A glass lifter hangs from its crane through a small trolley, and this part ties the trolley together at the top. Measured from the lifting eye's axis, with y towards the glass, a welded boss of 60 mm diameter stands on it at the centre. A 20 mm thick hanger plate is welded underneath along the middle from y = -90 to +90. Two side plates stand against its long edges, 112 mm apart, and two guide blocks, 30 mm long and 111.8 mm wide, lie below it at y = -188 and +106. The boss pulls up with 12.7 kN and the hanger pulls down; twice that must not bend it for good. Nothing may reach beyond y = +135, where tall glass passes. Indoor use, 20 a year.

The load enters through a ring and leaves through a narrow plate right below it, so a flat plate is enough. I laser cut it from 12 mm S355, which welds readily to boss, hanger and sides, and zinc plate it after welding.

The boss's weld lies on average about 19 mm from the centre line and the hanger's face at 10 mm. Half the load on that 9 mm lever gives 57 kN·mm. A strip 60 mm wide then sees about 40 MPa. At 6 mm thick it would see 160 MPa, and 320 MPa at twice the load, close to yield.

The width is 112 mm, to meet the sides. The length runs from -206 to +124, which covers both guide blocks by 3 mm and stays 11 mm short of the limit. It has no holes, as everything is welded to it or held by the sides. At 330 mm it is too long for the drum, so its edges are deburred by hand.

The part in CadQuery (millimetres):

```python
"""Trolley deck."""

import cadquery as cq

RAIL_IN = 41
RAIL_WEB_T = 8
RAIL_OUT = RAIL_IN + RAIL_WEB_T
DECK_T = 12
DECK_W = 2 * RAIL_OUT + 14
DECK_Y = (-206, 124)


def make_trolley_deck():
    y0, y1 = DECK_Y
    return (
        cq.Workplane("XY")
        .center(0, (y0 + y1) / 2)
        .rect(DECK_W, y1 - y0)
        .extrude(DECK_T)
    )


result = make_trolley_deck()
```
